Design the sleeve that grips a felt pen in a drawing toy and lets it ride on the paper. Barrels run from 8 to 10 mm, and the pen weighs 10 g. A child pushes it in by hand and may leave it there.

Datum: the pen's axis, y rearward, z up from the flat tongue on which the sleeve rests. The fixed guide's bore is 12.9 across at its lower end, z -17, 13.25 at z 0 and 13.4 at its top, z 5.7. Above z 0 its front wall has a slot 6.8 wide, which continues forward between two ribs. A screw head of radius 2.5 stands at y -20.5.

The floor is at z -29, and the pen is set with its tip 2 mm below that. The sleeve must lift at least 4 mm, then stop against a flat underside at z 6.0 that begins at y -9.9 and runs forward. It must not turn. 100,000 a year.

The pen must lift the sleeve and not slip through it, so the sleeve is light and its grip gentle. Acetal slides well in the guide and springs back after long bending.

A single finger does the gripping. It is about 1 mm thick, 5 wide and 19.5 long, and it hangs inside a window in the wall. With the give at its root, its stiffness is about 0.3 N/mm. A pen of 8 mm pushes its tip 2.5 mm, for 0.75 N; one of 10 mm pushes it 4.5 mm and bears nearer the root, for about 5 N. With friction of 0.2 on two sides, even the thin pen is held with 0.3 N at first, three times its weight of 0.1 N. The thick pen strains the root by just under 2 %.

The finger's tip stands as far in as y 0.3 for the sake of a thin pen that is left in: over some weeks acetal held bent loses about half its force. That leaves 0.15 N, still above the pen's weight. With the tip at y 1.8, a pen of 8 mm would push it only 1 mm, for 0.3 N. Its hold would fall from 0.12 N to 0.06 N, and the pen would slide down when the toy is lifted.

Outside, the sleeve is 13 at z 0. Below that it tapers like the guide; above, it narrows upward. The bore starts at 10.4, which leaves walls of about 1.1.

A tab 6.2 wide and 14 long lies in the slot. It rests on the tongue, stops the sleeve from turning and meets the underside above after about 4.4 mm.

CAD program (FreeCAD, mm):

```python
"""Pen sleeve. Its finger clamps a felt pen of 8 to 10 mm with 0.75 to 5 N. Set with its tip 2 mm below the wheels, the pen rests on the paper by its weight; z = 0 lies on the holder's tongue."""

import math
import FreeCAD as App
import Part
from FreeCAD import Vector

THIN = 1.5
DRAFT, CORE_DRAFT = 1.0, 0.6
RIB_DRAFT = 0.5
PEN_BORE = 10.4
PEN_SLEEVE_D = 13
PEN_SLEEVE = (-18, 5.5)
PEN_TAB_HALF = 3.1
PEN_TAB_L = 14
PEN_FINGER, PEN_FINGER_HALF = [(4.95, 3.5), (0.3, -16), (0.6, -16.8), (1.3, -16.8), (5.95, 3.5)], 2.5  # (y, z); the tip stands far in, since acetal held bent loses half its force


def tan(degrees):
    return math.tan(math.radians(degrees))


def rectangle(x0, x1, y0, y1, z, r=0):
    """A closed rectangle at height z, its corners rounded by r."""
    if not r:
        return Part.makePolygon([Vector(x0, y0, z), Vector(x1, y0, z), Vector(x1, y1, z), Vector(x0, y1, z), Vector(x0, y0, z)])
    centres = [(x1 - r, y1 - r), (x0 + r, y1 - r), (x0 + r, y0 + r), (x1 - r, y0 + r)]
    arcs = [Part.makeCircle(r, Vector(x, y, z), Vector(0, 0, 1), 90 * k, 90 * k + 90) for k, (x, y) in enumerate(centres)]
    edges = []
    for arc, following in zip(arcs, arcs[1:] + arcs[:1]):
        edges += [arc, Part.makeLine(arc.Vertexes[-1].Point, following.Vertexes[0].Point)]
    return Part.Wire(edges)


def prism(x0, x1, y0, y1, z0, z1, draft=DRAFT, r=0):
    """The rectangle at z0, extruded to z1 and narrowing on its way."""
    inset = abs(z1 - z0) * tan(draft)
    end = rectangle(x0 + inset, x1 - inset, y0 + inset, y1 - inset, z1, r - inset if r else 0)
    return Part.makeLoft([rectangle(x0, x1, y0, y1, z0, r), end], True, True)


def peg(d, z0, z1, draft=CORE_DRAFT):
    """A round of diameter d at z0 that narrows toward z1."""
    length = abs(z1 - z0)
    return Part.makeCone(d / 2, d / 2 - length * tan(draft), length, Vector(0, 0, z0), Vector(0, 0, math.copysign(1, z1 - z0)))


def pen_window():
    """The sleeve is open behind its finger, down to its lower end."""
    return prism(-PEN_FINGER_HALF - 1, PEN_FINGER_HALF + 1, 3.6, 9, PEN_FINGER[0][1], PEN_SLEEVE[0], -RIB_DRAFT)


def pen_finger():
    """The finger's side profile, narrowing toward its tip."""
    low, high = PEN_SLEEVE
    profile = [*PEN_FINGER, (PEN_FINGER[-1][0], high), (PEN_FINGER[0][0] + 0.4, high)]
    points = [Vector(-PEN_FINGER_HALF - 1, y, z) for y, z in profile]
    side = Part.Face(Part.makePolygon(points + points[:1])).extrude(Vector(2 * PEN_FINGER_HALF + 2, 0, 0))
    return side.common(prism(-PEN_FINGER_HALF, PEN_FINGER_HALF, 0, 9, high, low, RIB_DRAFT))


low, high = PEN_SLEEVE
sleeve = peg(PEN_SLEEVE_D, 0, low).fuse(peg(PEN_SLEEVE_D, 0, high)).removeSplitter()
sleeve = sleeve.fuse(prism(-PEN_TAB_HALF, PEN_TAB_HALF, -PEN_TAB_L, 0, 0, THIN, r=1)).removeSplitter()
sleeve = sleeve.cut(peg(PEN_BORE, low, high, -RIB_DRAFT)).cut(pen_window())
sleeve = sleeve.fuse(pen_finger()).removeSplitter()

result = sleeve
Part.show(result)
```
